We need the floor of a bench sampler's base. It closes the base from below and carries the whole machine, about 16 kg. Datum is the carousel axis, x forward, y sideways.

- Surrounding wall: inner radius 118.5 mm at the front, sides at y ±118.5, rear panel's inner face at x -348.
- Four wall lugs with M4 nuts at x -310 and -30, y ±109.5. Their undersides are 3 mm above the wall's lower edge.
- Pillars with M5 threads at x -300 and 32, y ±60.
- Power supply, M3 threads at x -87 and -9, y 0.
- Circuit board on M3 standoffs at x -293, -218 and -143, y ±45.
- One M4 earth stud at x -100, y 98.
- Stick-on feet at x -330, y ±88 and x 36, y ±78.

The welded wall is only roughly true. Make 150 a year.

The plate is a flat carrier with many holes and no close fits, so it is laser-cut from 5052 aluminium and needs no bend or milling. At 3 mm thick it lies flush with the wall's lower edge when drawn up against the lugs.

The outline follows the wall with 0.6 mm of gap all round. The lug holes are 5.5 mm for M4 screws, which gives 0.75 mm each way to suit a welded wall.

Each rear pillar is 41 mm from its foot, so the load has a short way to go. With 40 N a foot on a strip only 40 mm wide, bending is 40 × 41 / 60 = 27 MPa, which is low for this alloy.

Standoffs and earth stud are pressed into plain 4.2 and 4 mm holes, so nothing is tapped in thin sheet. The surface stays bare, which gives the earth terminal clean metal.

The model, in OpenSCAD:

```openscad
// Bottom plate.

$fn = 96;

function grid(xs, ys) = [for (x = xs, y = ys) [x, y]];
function both(value) = [-value, value];

clear_m3 = 3.4;
clear_m5 = 5.5;
cover_hole = 5.5;  // M4 into a welded lug, with room to set the cover
skin = 1.5;  // steel covers
gap = 0.6;  // between a cover and the panel in it
base_r = 120;
base_rear = -350;
wall_in = base_r - skin;
lug_hole = 9;
floor_t = 3;
floor_lugs = grid([-310, -30], both(wall_in - lug_hole));
panel_t = 2;  // rear panel
panel_in = base_rear + panel_t;
pillars = grid([-300, 32], both(60));
supply_x = -48;
supply_screws = grid(both(39), [0]);
board_x = -218;
standoff_d = 4.2;
board_holes = grid([-75, 0, 75], both(45));
stud_d = 4;
floor_stud = [-100, 98];

module holes(points, d) {
    for (p = points)
        translate(p) circle(d = d);
}

module base_outline(radius, rear) {
    circle(radius, $fn = 360);
    translate([rear, -radius]) square([-rear, 2 * radius]);
}

linear_extrude(floor_t)
    difference() {
        base_outline(wall_in - gap, panel_in + gap);
        holes(pillars, clear_m5);
        holes(floor_lugs, cover_hole);
        holes([floor_stud], stud_d);
        translate([supply_x, 0]) holes(supply_screws, clear_m3);
        translate([board_x, 0]) holes(board_holes, standoff_d);
    }
```
